Behind the back cushion of a patient chair stand three uprights on a 30 mm square cross tube. Design the outer two, which are alike. Measured from the cross tube's top, each holds the cushion's 12 mm plywood board by M6 screws at 40 and 340 mm. The screws go in from behind into nuts in the board. A flat tie, 40 mm high, is welded across the rear faces at 300 mm, and a lug for a 350 N gas spring may sit on the rear face at 95 mm. A patient bracing for a test pushes the cushion back with about 2 kN, shared by the three. Volume: 600 a year.

Each upright takes about 670 N. If that acts halfway up, the foot sees 670 N x 185 mm = 124 N m. Tube of 30 x 30 x 2.3 mm in S355 has a section modulus of about 2,000 mm³, so the stress is 62 MPa. It is as wide as the cross tube and makes a plain square joint with it, so both ends are simply sawn.

The length is 370 mm, which carries the upper screw with 30 mm of tube above it.

At each screw the front wall has a 6.6 mm hole and the rear wall an 11 mm one. The head passes the rear wall and bears on the inside of the front wall. A screw through both walls would squeeze the tube and need to be about 28 mm longer. At the lower holes the section is weaker, but the moment is smaller too, and the stress stays near 70 MPa.

The model, in build123d:

```python
"""Back rib."""

from math import radians, tan
from build123d import *

CLEAR = {3: 3.4, 4: 4.5, 5: 5.5, 6: 6.6, 8: 9, 10: 11, 12: 13.5}
SLEEVE = (30, 30, 2.3)
BACK_BEAM_Z = 55
RIB_X = 110
RIB_L = 370
BACK_FOOT = BACK_BEAM_Z + SLEEVE[0] / 2
BACK_SCREWS = [(x, z) for x in (-RIB_X, RIB_X) for z in (110, 410)]
CUT = Mode.SUBTRACT
PLANES = {"x": Plane.YZ, "y": Plane.XZ, "z": Plane.XY}
WAYS = {"x": Vector(1, 0, 0), "y": Vector(0, 1, 0), "z": Vector(0, 0, 1)}


def outline(*points):
    """A polygon; a third number rounds that corner."""
    with BuildSketch() as sketch:
        turning = sum(a[0] * b[1] - a[1] * b[0] for a, b in zip(points, points[1:] + points[:1]))
        Polygon(*[p[:2] for p in (points if turning > 0 else points[::-1])], align=None)
        for x, y, r in (p for p in points if len(p) > 2 and p[2]):
            fillet(sketch.vertices().sort_by_distance((x, y, 0))[0], r)
    return sketch.sketch


def rects(w, h, r=0, spots=((0, 0),)):
    with BuildSketch() as sketch:
        with Locations(*spots):
            if 2 * r >= min(w, h):
                SlotOverall(max(w, h), min(w, h), rotation=0 if w > h else 90)
            elif r:
                RectangleRounded(w, h, r)
            else:
                Rectangle(w, h)
    return sketch.sketch


def discs(d, spots=((0, 0),)):
    with BuildSketch() as sketch:
        with Locations(*spots):
            Circle(d / 2)
    return sketch.sketch


def prism(sketch, axis, span, mode=Mode.ADD):
    """Extrudes a sketch along an axis. Its own axes are (y, z), (x, z) or (x, y)."""
    low, high = sorted(span)
    extrude(Pos(WAYS[axis] * low) * PLANES[axis].location * sketch, high - low, dir=WAYS[axis], mode=mode)


def holes(d, axis, span, spots=((0, 0),)):
    prism(discs(d, spots), axis, span, CUT)


def tube(section, length, mitres=(0, 0)):
    """A box tube up from z = 0; a mitre lifts its +y side."""
    w, h, wall, r = (*section, 2 * section[2])[:4]
    span = (-h, length + h)
    prism(rects(w, h, r), "z", span)
    prism(rects(w - 2 * wall, h - 2 * wall, r - wall), "z", span, CUT)
    low, high = (h * tan(radians(m)) for m in mitres)
    prism(outline((-h, -low), (h, low), (h, length + high), (-h, length - high)), "x", (-w, w), Mode.INTERSECT)


def wall_screw_holes(spots):
    """The head passes the tube's rear wall and bears on its front wall."""
    holes(CLEAR[6], "y", (-SLEEVE[0], 0), spots)
    holes(11, "y", (0, SLEEVE[0]), spots)


with BuildPart() as rib:
    tube(SLEEVE, RIB_L)
    wall_screw_holes([(0, z - BACK_FOOT) for _, z in BACK_SCREWS[:2]])

result = rib.part
```
